We need the first reduction wheel of a servo, driven straight off the motor at up to 24,000 rpm. It should turn 6.75 times slower than the motor pinion, which has 8 teeth of module 0.3, 20 degrees, shift +0.52 and tip 3.25 mm, on a centre distance of 9.2 mm.

Your wheel is fixed on a 9-tooth steel pinion of module 0.3 and shift +0.42, whose teeth are turned down to 3.0 mm where they enter the wheel; that stub will be as long as your wheel is thick. At stall the teeth carry 6.3 N. Measured up from the deck's face, a bush ends at 0.9 mm and the next gear's rim begins at 2.1 mm. From its place your gear can rise 0.2 mm, since the gear above it on its shaft floats too, and the next gear can sink 0.1 mm; the two overlap. Sideways the deck leaves a room 16.7 mm across. It runs in grease. Our finest hob is module 0.3. Plan for 20,000 a year.

Eight teeth times 6.75 gives 54. At module 0.3 the plain centre distance would be 9.3 mm, so a shift of -0.84 brings the pair to 9.2. The tip is 16.3 mm, which leaves 0.2 mm a side in the deck's room. The wheel's teeth are thinned by 0.04 mm for backlash.

The load is small: 6.3 N over 0.7 x 0.3 mm is 30 MPa before the tooth's form factor. A disc 0.7 mm thick is therefore enough, and starting at 1.0 mm it leaves 0.4 mm under the next rim, more than both gears can float.

It is parted from 7075 bar, broached, hobbed and given 3 µm of nickel against wear. The broached hole follows the pinion's own teeth, 0.02 mm tight on their tips and just free on the flanks, so it centres by the press and drives by form.

The model, in build123d:

```python
"""First wheel. Its heights count from its underside, which lies 1.0 mm above the deck's face."""

from math import acos, cos, degrees, pi, radians, sin, tan
from typing import NamedTuple
from build123d import *

class Teeth(NamedTuple):
    """Involute teeth, as a hob cuts them."""

    module: float
    count: int
    shift: float
    tip_d: float
    backlash: float = 0

    @property
    def pitch_d(self):
        return self.module * self.count

    @property
    def root_d(self):
        return self.pitch_d - 2 * self.module * (1.25 - self.shift)

    def half_tooth(self, d):
        """Half of the angle, in degrees, that a tooth fills at diameter d."""
        rack = radians(PRESSURE_ANGLE)
        flank = acos(min(1, self.pitch_d * cos(rack) / d))
        at_pitch = (pi / 2 + 2 * self.shift * tan(rack) - self.backlash / self.module) / self.count
        return degrees(at_pitch + tan(rack) - rack - tan(flank) + flank)


PRESSURE_ANGLE = 20
FINE_BACKLASH = 0.04
WHEEL1_TEETH = Teeth(0.3, 54, -0.84, 16.3, FINE_BACKLASH)
PINION1_TEETH = Teeth(0.3, 9, 0.42, 3.54)
STUB_PRESS, STUB_PLAY = 0.02, 0.02  # a pinion's stub is tight on its tips and just free on flanks and roots
WHEEL1_T = 0.7
PINION1_STUB_D = 3
UP = (Align.CENTER, Align.CENTER, Align.MIN)


def level(z):
    """A sketch plane at height z that faces up."""
    return Plane.XY.offset(z)


def polar(d, angle):
    return d / 2 * cos(radians(angle)), d / 2 * sin(radians(angle))


def tooth_gaps(z, teeth, narrower=0):
    """All gaps of a gear at height z, with a tooth on +x."""
    root_d = teeth.root_d + narrower
    sizes = (root_d, (root_d + teeth.tip_d) / 2, teeth.tip_d + teeth.module / 10)
    half = [180 / teeth.count - teeth.half_tooth(d) - degrees(narrower / 2 / d) for d in sizes]
    with BuildSketch() as gap:
        with BuildLine():
            left = ThreePointArc(*[polar(d, a) for d, a in zip(sizes, half)])
            right = ThreePointArc(*[polar(d, -a) for d, a in zip(sizes, half)])
            ThreePointArc(left @ 0, polar(root_d, 0), right @ 0)
            ThreePointArc(left @ 1, polar(sizes[-1], 0), right @ 1)
        make_face()
    with BuildSketch(level(z)) as gaps:
        with PolarLocations(0, teeth.count, start_angle=180 / teeth.count):
            add(gap.sketch)
    return gaps.sketch


def stub_hole(z, teeth, stub_d):
    """The hole that takes a pinion's teeth, turned down to a stub."""
    with BuildSketch(level(z)) as hole:
        Circle((stub_d - STUB_PRESS) / 2)
        add(tooth_gaps(0, teeth._replace(tip_d=stub_d), STUB_PLAY), mode=Mode.SUBTRACT)
    return hole.sketch


with BuildPart() as wheel:
    Cylinder(WHEEL1_TEETH.tip_d / 2, WHEEL1_T, align=UP)
    extrude(tooth_gaps(0, WHEEL1_TEETH), WHEEL1_T, mode=Mode.SUBTRACT)
    extrude(stub_hole(0, PINION1_TEETH, PINION1_STUB_D), WHEEL1_T, mode=Mode.SUBTRACT)

result = wheel.part
```
